Job: cover a fan opening from outside and hold its filter. The same cover serves a robot's chassis and its control cabinet, eight a year in all.

Measured from the centre of the opening:
- the wall has a 114 mm hole and four 4 mm holes at ±52.5, ±52.5;
- the wall is 1.5 mm thick on the cabinet and 3 mm on the chassis;
- a 120 × 120 × 25 mm fan sits against the inside, with through holes in line with the wall's;
- the filter is a round mat, 116 mm across and 10 mm thick, lying against the wall's outer face.

Air flows inward at some openings and outward at others. The fan's own passage is a ring from 44 to 115 mm across. Twigs and knees will brush the cover. Nothing should be left for a passer-by to unscrew from outside.

Eight covers a year do not pay for a mould, so I print them in PA12, which takes knocks and screws well.

The cover is 144 mm square and 14 mm thick. A pocket 116 mm across and 10 mm deep holds the mat, which leaves a 4 mm front. Six curved openings between 16 and 55 mm radius free about 0.83 × π × (55² − 16²) = 7,200 mm², less 42 × 23 × 2 = 1,900 mm² for the bars across them. That leaves 5,300 mm², three fifths of the fan's ring. The ribs between the openings are 5 to 8 mm wide, measured round the circle, and brace the front against a knee.

Seven bars across each opening keep fingers from the fan. Without them the openings would be up to 24 mm wide, and the blades turn about 5 mm behind a mat that gives under a fingertip. The bars are 2 mm wide and as deep as the front, with gaps of 5 mm. The blades turn 10 + 1.5 + 3.5 = 15 mm behind them on the cabinet and 16.5 mm on the chassis, where ISO 13857 asks for 10 mm behind a slot of up to 6 mm. The longest bar spans 30 mm. Two such bars, wedged apart with 10 N, give by 2 × 10 × 30³ / (192 × 1,700 × 2.67) = 0.6 mm, with 1,700 N/mm² for PA12 and 4 × 2³ / 12 = 2.67 mm⁴ for a bar, so the gap stays under 6 mm.

The screws come from inside, through fan and wall. A 3.5 × 38 tapping screw enters the cover by 10 mm on the chassis and 11.5 mm on the cabinet. The 2.8 mm pilot holes are 12.5 mm deep and blind, so the front shows no screw and no water runs in along one. The six openings are no shield against driven rain or a hose: only the mat stands behind them.

Corners of 12 mm and a 4 mm rounded front edge let twigs slide off.

The part in CadQuery (millimetres):

```python
"""Vent cover. A swirl of blades over the filter mat; z = 0 on the wall's outer face, z outward."""

from math import cos, radians, sin
import cadquery as cq

PILOT = {2.9: 2.3, 3.5: 2.8}  # tapping screws: their pilot holes in PA12


def polar(r, angle):
    return r * cos(radians(angle)), r * sin(radians(angle))


VENT = 144
VENT_THICK = 14
VENT_BLADES = 6
VENT_BAR, VENT_BAR_PITCH = 2, 7  # the gaps of 5 mm between the bars keep fingers from the fan
FAN = 120
FAN_SCREWS = 52.5

part = (
    cq.Workplane("XY")
    .box(VENT, VENT, VENT_THICK, centered=(True, True, False))
    .edges("|Z")
    .fillet(12)
    .faces(">Z")
    .edges()
    .fillet(4)
)
part = part.cut(cq.Workplane("XY").circle((FAN - 4) / 2).extrude(VENT_THICK - 4))

opening = (
    cq.Workplane("XY", origin=(0, 0, VENT_THICK))
    .moveTo(*polar(16, 0))
    .lineTo(*polar(16, 42))
    .threePointArc(polar(38, 78), polar(55, 108))
    .threePointArc(polar(55, 82), polar(55, 56))
    .threePointArc(polar(38, 28), polar(16, 0))
    .close()
    .extrude(-5)
)
# bars left standing across the opening
bars = (
    cq.Workplane("XY", origin=(0, 0, VENT_THICK))
    .pushPoints([(0, VENT_BAR_PITCH * k) for k in range(1, 8)])
    .rect(FAN, VENT_BAR)
    .extrude(-5)
)
opening = opening.cut(bars)
for k in range(VENT_BLADES):
    part = part.cut(opening.rotate((0, 0, 0), (0, 0, 1), 360 * k / VENT_BLADES))

screw_holes = (
    cq.Workplane("XY")
    .rect(2 * FAN_SCREWS, 2 * FAN_SCREWS, forConstruction=True)
    .vertices()
    .circle(PILOT[3.5] / 2)
    .extrude(VENT_THICK - 1.5)
)

result = part.cut(screw_holes)
```
